This link joins the elbow of a light robot arm to its wrist drive. Datum: the elbow axis on the link's back face; x toward the hand, y across.

- Elbow: a servo's disc horn, 20 mm across, with four M2.5 screws on a 14 mm circle at 45 degrees. The horn must be centred, with its face 1 mm inside the back face. Its M3 centre screw, with a head of 5.7 mm, is turned from the front.
- An 18 mm wide bearing bracket is screwed to the back with M3 at (45, 0) and (53, 0).
- The wrist servo's bracket lies on the back from x = 65 to 98, held by M3 at (81.5, 11) and (81.5, -11). It is 38 mm wide, and 58 mm toward the hand. It should not show from the front.
- The face has four small holes, 2 mm across, at (39, ±4) and (92, ±25). Nothing is fitted in them.
- Held level, the loaded hand puts about 0.4 N m on the elbow, in the link's plane.
- The screws are undone for service. It is wiped clean. One a year.

All fastenings sit on one face, so the link is routed from 8 mm ABS plate in one set-up. ABS is too soft for screws that are undone often, so they go into heat-set brass inserts. Their holes are 6 mm deep, which leaves 2 mm of closed face in front.

At the elbow a recess of 20.2 mm, 1 mm deep, centres the horn, and a 6.5 mm hole lets the centre screw and its key through.

The strip is 37 mm wide. From x = 62 it flares to 62 mm to hide the 58 mm bracket, and it ends at x = 105. The flare's corners are rounded with 4 and 20 mm. At 0.4 N m, a section of 8 x 37 mm sees about 0.2 MPa, so the thickness is there for the inserts and not for strength. Four 2 mm holes also pass through the face, at (39, ±4) and (92, ±25). The two at x = 92 open onto the wrist servo's bracket, which reaches 29 mm to each side there, so its metal shows through them, and the part as drawn misses that need. These two must be drilled from the front instead, 6 mm deep, which leaves 2 mm of ABS over the bracket and takes a second set-up.

CAD program (build123d, mm):

```python
"""Right forearm. The elbow's axis is z; z = 0 is the front face, and the back face, where the brief has its datum, lies at z = 8."""

import math
from build123d import *

METAL, BEND_R = 2, 2  # sheet and inside bend of the wrist servo's bracket
INSERT_D = 4
HORN_INSERT_D = 3.5
LEAD_IN = 0.3  # chamfer at the mouth of the horn's recess
HORN_D = 20
HORN_RING = 14
HORN_SINK = 1
HORN_ACCESS = 6.5
HORN_HOLES = [(HORN_RING / 2 * math.cos(a), HORN_RING / 2 * math.sin(a)) for a in map(math.radians, (45, 135, 225, 315))]
BRACKET_BACK = 32
BRACKET_WEB_HOLES = [(12, -11), (12, 11)]
IDLER_HOLES = (45, 53)
LINK_W = 37
LINK_T = 8
LINK_HEAD = 28
PILOT_DEPTH = 6
FORE_L = 105
CUFF = [(62, LINK_W / 2), (66, 23), (85, 31), (FORE_L, 31)]  # along the forearm, half width
PIN_HOLE = 2
FORE_PIN_HOLES = [(39, -4), (39, 4), (92, -25), (92, 25)]
ROLL_X = 97.5  # ears of the right wrist servo, along the forearm
DOWN = (0, 0, -1)
ON = (Align.CENTER, Align.CENTER, Align.MIN)


def polygon(points, mode=Mode.ADD):
    area = sum(a[0] * b[1] - b[0] * a[1] for a, b in zip(points, points[1:] + points[:1]))
    Polygon(*(points if area > 0 else points[::-1]), align=None, mode=mode)


def round_corners(sketch, points, radius):
    fillet([sketch.vertices().sort_by_distance((*p, 0))[0] for p in points], radius)


def posts(points, d, z0, z1, mode=Mode.ADD):
    with Locations(*[(x, y, z0) for x, y in points]):
        Cylinder(d / 2, z1 - z0, align=ON, mode=mode)


def bores(points, d, z0, z1):
    posts(points, d, z0, z1, Mode.SUBTRACT)


def countersink(mouth, way, d):
    """The lead-in at the mouth of a hole of diameter d, which runs along way."""
    with Locations(Location(Plane(origin=mouth, z_dir=way))):
        Cone(d / 2 + LEAD_IN, d / 2, LEAD_IN, align=ON, mode=Mode.SUBTRACT)


IDLER_SCREWS = [(x, 0) for x in IDLER_HOLES]


def horn_seat(x=0, y=0):
    """A recess for the disc horn in the back of a link, the holes for its four inserts, and the way to its centre screw."""
    bores([(x, y)], HORN_D + 0.2, LINK_T - HORN_SINK, LINK_T)
    countersink((x, y, LINK_T), DOWN, HORN_D + 0.2)
    bores([(x, y)], HORN_ACCESS, 0, LINK_T)
    bores([(x + u, y + v) for u, v in HORN_HOLES], HORN_INSERT_D, LINK_T - PILOT_DEPTH, LINK_T)


def insert_holes(points):
    bores(points, INSERT_D, LINK_T - PILOT_DEPTH, LINK_T)


def cuff_outline(start):
    """The link's outline: the corners in start, then the flare, mirrored about y = 0."""
    corners = start + CUFF[1:]
    with BuildSketch() as outline:
        polygon(corners + [(x, -y) for x, y in reversed(corners)])
        for (x, y), radius in zip(CUFF[1:], (4, 20, 4)):
            round_corners(outline, [(x, y), (x, -y)], radius)
        if len(start) > 1:
            round_corners(outline, [CUFF[0], (CUFF[0][0], -CUFF[0][1])], 4)
    return outline.sketch


ROLL_SCREWS = [(ROLL_X - BRACKET_BACK + METAL + BEND_R + along, across) for along, across in BRACKET_WEB_HOLES]

with BuildPart() as link:
    extrude(cuff_outline([(-LINK_HEAD, LINK_W / 2), CUFF[0]]), LINK_T)
    horn_seat()
    insert_holes(IDLER_SCREWS + ROLL_SCREWS)
    bores(FORE_PIN_HOLES, PIN_HOLE, 0, LINK_T)

result = link.part
```
